In each pole of a breaker, 250 A enters at an M8 cable terminal and has to reach a fixed contact tip, 8 x 8 mm, with 180,000 of these conductors needed a year. Along the pole's centre line, with y toward the terminal and z up from the back, the terminal face is at z 24 with its bolt at y 72.5, an M4 screw from behind holds the conductor at y 62, and the tip's seat is at y 37, z 19. The moving arm lies above the tip and carries the current on toward smaller y; at 50 kA the conductor's field should push that arm away. The channel narrows to 20.4 mm at its floor, z 3, and the end at the terminal may reach y 82.

To repel the arm, the current under it must flow the opposite way. So the conductor passes below the tip, turns back and reaches the tip from the far side.

Flat copper bar of 20 x 4 mm does this in one piece: 250 / 80 = 3.1 A/mm². From the terminal it drops to the floor, runs to a half-turn centred at y 32.5, and returns as a top leg ending at y 47. The legs are 8 mm apart.

Every bend has a 4 mm inside radius, one bar thickness, to avoid cracking. The bar is drilled 8.5 mm for the bolt and tapped M4 for the rear screw. That hole leaves 64 mm², or 3.9 A/mm², over a short length beside the cooler terminal.

Silver plating keeps the bolted joint's resistance low.

The model, in build123d:

```python
"""Line conductor."""

from math import atan2, cos, degrees, radians, sin
from build123d import *

LENGTH = 165
JOINT = 50
LINE_TOP = 24
PAD_END = 82
BOLT_Y = 72.5
LINE_T, LINE_W, LINE_SEAT, RISER_Y, LOOP_Y, LINE_END = 4, 20, 3, 52.5, 32.5, 47
LOOP_TOP = LINE_SEAT + 4 * LINE_T
STRAP_Y = 62


def polar(start, length, angle):
    return start[0] + length * cos(radians(angle)), start[1] + length * sin(radians(angle))


def heading(start, end):
    return degrees(atan2(end[1] - start[1], end[0] - start[0]))


def outline(*corners, r=0):
    """A polygon of (x, y) or (x, y, radius); r rounds the corners that name no radius."""
    with BuildSketch() as plan:
        Polygon(*[c[:2] for c in corners], align=None)
        for x, y, radius, *_ in [(*c, r) for c in corners]:
            if radius:
                fillet(plan.vertices().sort_by_distance((x, y, 0))[0], radius)
    return plan.sketch


def rect(x0, x1, y0, y1, r=0):
    (x0, x1), (y0, y1) = sorted((x0, x1)), sorted((y0, y1))
    return outline((x0, y0), (x1, y0), (x1, y1), (x0, y1), r=r)


def discs(d, *centres):
    with BuildSketch() as plan:
        with Locations(*centres or [(0, 0)]):
            Circle(d / 2)
    return plan.sketch


def combined(shapes, less=()):
    with BuildSketch() as plan:
        for shape in shapes:
            add(shape)
        for shape in less:
            add(shape, mode=Mode.SUBTRACT)
    return plan.sketch


def strip(t, r, *middle):
    """The section of a strip t thick, bent at the inside radius r along its middle line."""
    ways = [heading(a, b) for a, b in zip(middle, middle[1:])]
    left, right = [], []
    for point, before, after in zip(middle, ways[:1] + ways, ways + ways[-1:]):
        bend = (after - before + 180) % 360 - 180
        for edge, side in ((left, 1), (right, -1)):
            corner = polar(point, t / 2 / cos(radians(bend / 2)), before + bend / 2 + 90 * side)
            edge.append((*corner, bend and (r if bend * side > 0 else r + t)))
    return outline(*right, *left[::-1])


def prism(plan, start, end, mode=Mode.ADD, plane=Plane.XY):
    extrude(plane.offset(start) * plan, end - start, dir=plane.z_dir, mode=mode)


CUT = Mode.SUBTRACT
LINE_RUN = [(y, top - LINE_T / 2) for y, top in ((PAD_END, LINE_TOP), (RISER_Y, LINE_TOP), (RISER_Y, LINE_SEAT + LINE_T), (LOOP_Y, LINE_SEAT + LINE_T))]

centre = (LOOP_Y, LINE_SEAT + 2 * LINE_T)
loop = combined([discs(4 * LINE_T, centre)], [discs(2 * LINE_T, centre), rect(LOOP_Y, LENGTH, 0, JOINT)])
with BuildPart() as bar:
    prism(combined([strip(LINE_T, LINE_T, *LINE_RUN), loop, rect(LOOP_Y, LINE_END, LOOP_TOP - LINE_T, LOOP_TOP)]), -LINE_W / 2, LINE_W / 2, plane=Plane.YZ)
    prism(combined([discs(8.5, (0, BOLT_Y)), discs(4, (0, STRAP_Y))]), 0, JOINT, CUT)

result = bar.part
```
